Customers plug their tool's wiring and air into the side of a robot's elbow. One piece must carry a 17-pole socket (body 26 mm, flange 37 square, four M3 screws on a 29 square) and two air unions with an M20 thread, and must close the casting behind them. With the socket's centre as datum (forward, up), the unions sit at (38, 15) and (−18, −37). The housing has M4 threads at (−38, 28), (−39, −58), (−1, −56), (63, 10) and (46, 40). Its faced pad has corners at about (−47, −66), (0, −66), (74, 9), (51, 49) and (−47, 37), under a 1 mm rubber gasket. The pad opens 36 square behind the socket and 31 round behind each union, whose nut is 24 across flats. The elbow swings in dust and splashes. 1,500 pieces a year.

A flat plate can hold all three fittings, since each has its own flange or nut. It is laser-cut from steel DC01, then drilled and tapped, deburred and painted.

The socket's M3 screws decide the thickness. They have no nuts, so that the socket can be unscrewed from outside, and the plate itself is tapped: 3 mm gives six turns of thread, where 2 mm would give four.

The outline follows the pad's five corners about 1 mm inside its edge, with corners of 8, so the gasket is covered and no edge stands out to catch a cable. The socket's hole is 27 and the unions' holes are 20.5, which leaves each fitting a little room to settle. Flange sealant under the socket's flange and the unions' shoulders keeps splashes out of these gaps, and thread-locking sealant closes the M3 threads and the housing's M4 threads, which all run right through. Five 4.5 holes near the corners press the gasket. Socket and unions are fitted on the bench, and the plate goes on as a unit.

The part in build123d (millimetres):

```python
"""User plate. x points forward and y up, from an origin 144 behind the socket's centre and 62 below it; z = 0 is the outer face, and z points into the housing."""

import math
from typing import NamedTuple
from build123d import *

USER_SOCKET, USER_AIR = (144, 62), [(182, 77), (126, 25)]
PLATE = 3
PITCH = {3: 0.5, 4: 0.7, 5: 0.8, 6: 1, 8: 1.25, 10: 1.5, 12: 1.75}
CLEARANCE = {3: 3.4, 4: 4.5, 5: 5.5, 6: 6.6, 8: 9, 10: 11}
UP, DOWN, LEFT, RIGHT, AHEAD, BACK = (Vector(v) for v in [(0, 0, 1), (0, 0, -1), (0, 1, 0), (0, -1, 0), (1, 0, 0), (-1, 0, 0)])
FLOOR = Location()


def along(point, way, turn=0):
    """The place at a point whose z points that way."""
    return Plane(point, x_dir=AHEAD if not way.X else UP if way.Y else LEFT, z_dir=way).location * Rot(0, 0, turn)


def corners(width, height, centre=(0, 0)):
    return [(centre[0] + a * width / 2, centre[1] + b * height / 2) for a, b in [(-1, -1), (1, -1), (1, 1), (-1, 1)]]


def at_z(z, points):
    return [Vector(x, y, z) for x, y in points]


class Holes(NamedTuple):
    """Like holes. way points out of the metal; sink is a counterbore above the mouth, as diameter and height."""
    points: list
    way: Vector
    d: float
    depth: float
    kind: str = "drill"
    through: bool = True
    sink: tuple = ()
    point: int = 140  # of the drill

    @property
    def sized(self):
        """How deep the full size goes."""
        return self.depth + self.through * (2 * PITCH[self.d] if self.kind == "tap" else 0.5)

    @property
    def pilot(self):
        """Diameter and depth of the drilled hole."""
        if self.kind == "tap":
            return self.d - PITCH[self.d], self.sized + 2 * PITCH[self.d]
        return (self.d - 0.2, self.sized + 1) if self.kind == "ream" else (self.d, self.sized)

    def cutters(self):
        d, depth = self.pilot
        steps = [(0, -depth - d / 2 / math.tan(math.radians(self.point / 2))), (d / 2, -depth)]
        steps += [(d / 2, -self.sized), (self.d / 2, -self.sized)] if d < self.d else []
        steps += [(self.d / 2, 0), (self.sink[0] / 2, 0), (self.sink[0] / 2, self.sink[1]), (0, self.sink[1])] if self.sink else [(self.d / 2, 1), (0, 1)]
        with BuildPart() as hole:
            spin(steps)
        return [along(point, self.way) * hole.part for point in self.points]


def machine(features):
    """Cuts holes from the part in hand."""
    add([cutter for feature in features for cutter in feature.cutters()], mode=Mode.SUBTRACT)


def outline(points):
    """A polygon; a third number rounds that corner."""
    with BuildSketch() as sketch:
        Polygon(*[point[:2] for point in points], align=None)
        for x, y, radius in [point for point in points if len(point) == 3]:
            fillet(sketch.vertices().sort_by_distance((x, y, 0))[0], radius)
    return sketch.face()


def discs(d, points):
    with BuildSketch() as sketch:
        with Locations(*points):
            Circle(d / 2)
    return sketch.sketch


def chamfered(profile):
    """The corners of a profile; a third number chamfers that corner."""
    result = []
    for before, corner, after in zip(profile[-1:] + profile, profile, profile[1:] + profile[:1]):
        here = Vector(corner[:2])
        ends = [here + (Vector(other[:2]) - here).normalized() * corner[2] for other in (before, after)] if len(corner) == 3 else [here]
        result += [(end.X, end.Y) for end in ends]
    return result


def spin(profile, place=FLOOR, mode=Mode.ADD):
    """Revolves a profile of radii and heights about the z of a place."""
    revolve(place * (Plane.XZ * outline(chamfered(profile))), place.z_axis, mode=mode)


USER_SPAN = 29
USER_PLATE_POINTS = [(106, 90), (105, 4), (143, 6), (207, 72), (190, 102)]


def user_plate_view():
    return outline([(98, -3, 8), (144, -3, 8), (217, 71, 8), (195, 110, 8), (98, 98, 8)])


USER_PLATE_TAPS = [Holes(at_z(PLATE, corners(USER_SPAN, USER_SPAN, USER_SOCKET)), UP, 3, PLATE, "tap")]
view = user_plate_view()
thickness = PLATE
openings = [discs(CLEARANCE[4], USER_PLATE_POINTS), discs(27, [USER_SOCKET]), discs(20.5, USER_AIR)]
taps = USER_PLATE_TAPS

with BuildPart() as sheet:
    with BuildSketch():
        add(view)
        for opening in openings:
            add(opening, mode=Mode.SUBTRACT)
    extrude(amount=thickness)
    if taps:
        machine(taps)

result = sheet.part
```
